An oil tank of a lubrication pump closes against a flat steel lid, and the joint must keep oil splashes in and coolant out. Dimensions are from the tank's centre.

- The tank's rim is 352 x 172 mm outside and 3.5 mm wide. At each corner it steps in by 6 mm from both sides and so passes inside the corner insert. It widens to round pads about 11 mm across at the inserts named below.
- The lid is 3 mm thick and 360 mm wide, and its front edge lies 90 mm ahead of the centre. Its flat underside ends 89 mm behind the centre, where a bend begins.
- Six threaded inserts stand in the rim at x = -172.5, 0 and 172.5 mm, y = ±82.5 mm. Their heads are 8.7 mm across and 1.1 mm high, and the lid is clamped down on them.
- Thin mineral oil stands up to 12 mm below the rim, without pressure; 5 to 40 °C.
- The joint is opened about twice a year and must seal again.
- 3,000 a year.

The insert heads fix the gap beside them at 1.1 mm. NBR stands mineral oil, and 1.5 mm sheet is squeezed there by 0.4 mm, or 27%, whatever the screw torque.

Between the screws, up to 172.5 mm apart, the rubber bows the lid upward and the squeeze is less, so the sheet must be soft: 40 Shore A. It then pushes with roughly 4 N per mm of rim, and by a rough sum 0.1 mm of squeeze or less is left midway. Sheet of 70 Shore pushes nearly four times as hard and would leave next to none. Before the die is ordered, clamp a hand-cut gasket and try a 0.05 mm feeler midway between the screws; where it enters, that span needs one more insert and screw. At the ends the 8 mm web cannot hold another 9.2 mm hole, so there the frame also needs a tab round it that reaches 5 mm into the opening.

A flat frame can be cut in one stroke of a steel-rule die. Its outline is 358 x 178 mm: at the rear it ends just where the lid's bend begins, and it covers the rim's straight sides with 3 mm to spare outside. The opening is 342 x 148 mm. That leaves 8 mm of web at the ends and 15 mm along the front and back, where the frame also has to pass inside the middle inserts.

Six holes of 9.2 mm clear the 8.7 mm heads, so no rubber is caught under the lid's metal contact. The narrowest web, outside each hole, is 1.9 mm. The heads also locate the gasket while the tank is lifted into place.

CAD program (FreeCAD, mm):

```python
"""Gasket."""

import FreeCAD as App
import Part
from FreeCAD import Vector

LID_W = 360
LID_D = 180
TANK_SCREWS = [(x, y) for y in (-82.5, 82.5) for x in (-172.5, 0, 172.5)]
TANK_W = 352
TANK_D = 172
GASKET = (LID_W - 2, LID_D - 2, 6)
GASKET_OPENING = (TANK_W - 10, TANK_D - 24, 17)
GASKET_T = 1.5
INSERT_HEAD = 8.7
GASKET_HOLE = INSERT_HEAD + 0.5


def block(w, d, r, height):
    box = Part.makeBox(w, d, height, Vector(-w / 2, -d / 2, 0))
    corners = [e for e in box.Edges if e.BoundBox.ZLength > height / 2]
    return box.makeFillet(r, corners)


seal = block(*GASKET, GASKET_T)
opening = block(*GASKET_OPENING, GASKET_T)
holes = [
    Part.makeCylinder(GASKET_HOLE / 2, GASKET_T + 2, Vector(x, y, -1))
    for x, y in TANK_SCREWS
]
seal = seal.cut(opening)
for hole in holes:
    seal = seal.cut(hole)

result = seal
Part.show(result)
```
